This shelf ties the robot's camera tower to its base and carries 4.7 kg of computers. Datum: drive axle's middle, x forward, y left, mm. Top face 580 above the floor.

- Underneath: M6 pillars (±141,−178); M5 tower braces (±126,72), (±126,108), bringing up to 270 N sideways.
- M4 screws from above: (32,−129), (−172,−67), (207,−126), (63,−74), (103,61), (−103,83), (−151,70), (−179,0), (211,±26), (−204,±122), (−190,±122), (−85,−201), (155,−201), (165,201), (−216,±70).
- Hood studs in 10 mm grommets: (195,±197), (−125,−197). Their spacing varies by 2.
- Cable grommets, 42 mm: (185,130), (−178,165). Cable ties: (−70,112), (60,15).
- A 76 mm fan below, at (48,−6), blows up past the shelf. The cases leave y −35 to 50 free from x −135 to 60.
- Shell inside: x −236 to 267, y ±221, corner radius 77 behind. Tower: x ±143, beyond y 130.

300 a year.

The deck is a flat plate full of holes, so it is laser-cut 3.04 mm 5052 sheet, anodised, with no bends. The tower's 270 N spread over four M5 bolts gives 270 / (4 × 5 × 3.04) = 4.4 MPa in bearing.

The outline stays about 4 mm inside the shell at the sides and rear. A notch 292 mm wide clears the tower by 3 mm. The 19 M4 points are 5.4 mm holes for clinch nuts pressed in from below, so screws go in from above with no spanner underneath.

Of the three hood grommets, the one at (195,−197) sits in a round hole. The other two sit in slots 14 mm long that point at it, so a formed hood can vary 2 mm either way and still snap in.

Twelve slots of 56 × 9 mm in the free strip let the fan's air up: 5,800 mm² against the fan's 4,500. Paired slots leave a bridge for each cable tie.

The part in CadQuery (millimetres):

```python
"""Upper deck. x and y run from the drive axle's middle; z = 0 is the deck's underside, 576.96 above the floor."""

from math import cos, radians, sqrt, tan
import cadquery as cq

GAUGE_11 = 3.04
CLEAR = {5: 5.5, 6: 6.6}
CLINCH = {4: (5.4, 7.9)}  # shank, body
GROMMET_HOLE = 42
STUD_GROMMET_HOLE = 10
WALL = 3
BOND = 0.1
REAR, HALF_WIDTH, BOW = -274, 259, 6  # the base's plan at SHELL_Z above the floor
FRONT_R = 34
REAR_R = 80
LEAN = 6
SHELL_Z = 251
SEAM_Z = 606
SCOOP_X = 262
HATCH_SCREW_Y = 122
TOWER_HALF = 143
TOWER_FACE = 285
COVER_IN = 132
UPPER_TOP = 580
DECK_NOTCH = (TOWER_HALF + 3, COVER_IN - 5)
FLANGE_HOLE = 18
PILLARS = [(141, -178), (-141, -178)]
PROFILE = 40
UPRIGHT_X = 88
UPRIGHT_SIDE = UPRIGHT_X + PROFILE / 2
GUSSET_HEAD_YS = (72, 108)
GUSSET_BOLT_X = UPRIGHT_SIDE + FLANGE_HOLE
TIE_SLOT = (3, 8)
TIE_BRIDGE = 10
UPPER_GROMMETS = [(185, 130), (-178, 165)]
DECK_VENT, DECK_VENTS = (56, 9), [(-125 + 15 * k, 8) for k in range(12)]
EYE_X = 229
EYE_BOLTS = [(EYE_X - 18, s * 26) for s in (1, -1)]
HATCH_BOLTS = [(x, s * HATCH_SCREW_Y) for s in (1, -1) for x in (-204, -190)]
LUG_REACH = 20
STUD_FLOAT = 4
SHELL_LUGS, HOOD_LUGS, PANEL_LUG_YS = [(-85, -1), (155, -1), (165, 1)], [(-125, -1), (195, -1), (195, 1)], (70, -70)  # x, side
EAR = 14
CASES = {
    "Image computer": ((190, 125, 75), cq.Location((-70, -98, 0))),
    "Navigation computer": ((130, 105, 55), cq.Location((135, -100, 0))),
    "Network switch": ((192, 44, 50), cq.Location((0, 72, 0))),
    "Speaker": ((56, 56, 30), cq.Location((-165, 35, 0), (0, 0, 1), 90)),
}


def ears(name):
    """Where the two screws of a flanged case stand."""
    size, place = CASES[name]
    spots = [place * cq.Location((s * (size[0] + EAR) / 2, s * -size[1] / 4, 0)) for s in (1, -1)]
    return [spot.toTuple()[0][:2] for spot in spots]


def half_width(z):
    return HALF_WIDTH - (z - SHELL_Z) * tan(radians(LEAN))


def rear_x(z):
    return REAR + (z - SHELL_Z) * tan(radians(LEAN))


def plan(inset, front, rear, half, bow=BOW):
    """A level slab of the base: bowed front, straight sides and rear."""
    radius, y = (half ** 2 + bow ** 2) / (2 * bow) - inset, half - inset
    corner = front - inset - radius + sqrt(radius ** 2 - y ** 2)
    return (
        cq.Workplane("XY")
        .moveTo(corner, y)
        .lineTo(rear + inset, y)
        .lineTo(rear + inset, -y)
        .lineTo(corner, -y)
        .threePointArc((front - inset, 0), (corner, y))
        .close()
        .extrude(GAUGE_11)
        .edges("|Z").edges("<X").fillet(REAR_R - inset)
        .edges("|Z").edges(">X").fillet(max(FRONT_R - inset, 8))
    )


LUG_INSET = WALL / cos(radians(LEAN)) + BOND + LUG_REACH
HOOD_LUG_Z = SEAM_Z + 12
SHELL_LUGS_AT = [(x, s * (half_width(UPPER_TOP) - LUG_INSET)) for x, s in SHELL_LUGS]
HOOD_LUGS_AT = [(x, s * (half_width(HOOD_LUG_Z) - LUG_INSET)) for x, s in HOOD_LUGS]
PANEL_LUGS_AT = [(rear_x(UPPER_TOP) + LUG_INSET, y) for y in PANEL_LUG_YS]
GUSSET_HEADS = [(s * GUSSET_BOLT_X, y) for s in (1, -1) for y in GUSSET_HEAD_YS]
UPPER_NUTS = EYE_BOLTS + HATCH_BOLTS + SHELL_LUGS_AT + PANEL_LUGS_AT + [p for n in CASES for p in ears(n)]
UPPER_TIES = [(-70, 112), (60, 15)]

# Pairs of slots, with a bridge for a cable tie between them.
tie_slots = [(x, y + s * TIE_BRIDGE / 2) for x, y in UPPER_TIES for s in (1, -1)]

tower_notch = (
    cq.Workplane("XY", origin=(0, TOWER_FACE, 0))
    .box(2 * DECK_NOTCH[0], 2 * (TOWER_FACE - DECK_NOTCH[1]), GAUGE_11, centered=(True, True, False))
    .edges("|Z").fillet(6)
)

rear_stud, fixed_stud, left_stud = HOOD_LUGS_AT
deck = (
    plan(7, SCOOP_X, rear_x(UPPER_TOP), half_width(UPPER_TOP))
    .cut(tower_notch)
    .faces(">Z").workplane(origin=(0, 0, 0))
    .pushPoints(tie_slots).slot2D(TIE_SLOT[1], TIE_SLOT[0] + 0.5).cutThruAll()
    # the intake fan's air comes up beside the computers
    .pushPoints(DECK_VENTS).slot2D(*DECK_VENT, 90).cutThruAll()
    # the slots point at the hood's fixed grommet
    .pushPoints([rear_stud]).slot2D(STUD_FLOAT + STUD_GROMMET_HOLE, STUD_GROMMET_HOLE).cutThruAll()
    .pushPoints([left_stud]).slot2D(STUD_FLOAT + STUD_GROMMET_HOLE, STUD_GROMMET_HOLE, 90).cutThruAll()
    .pushPoints(UPPER_NUTS).hole(CLINCH[4][0])
    .pushPoints(PILLARS).hole(CLEAR[6])
    .pushPoints(GUSSET_HEADS).hole(CLEAR[5])
    .pushPoints(UPPER_GROMMETS).hole(GROMMET_HOLE)
    .pushPoints([fixed_stud]).hole(STUD_GROMMET_HOLE)
)

result = deck
```
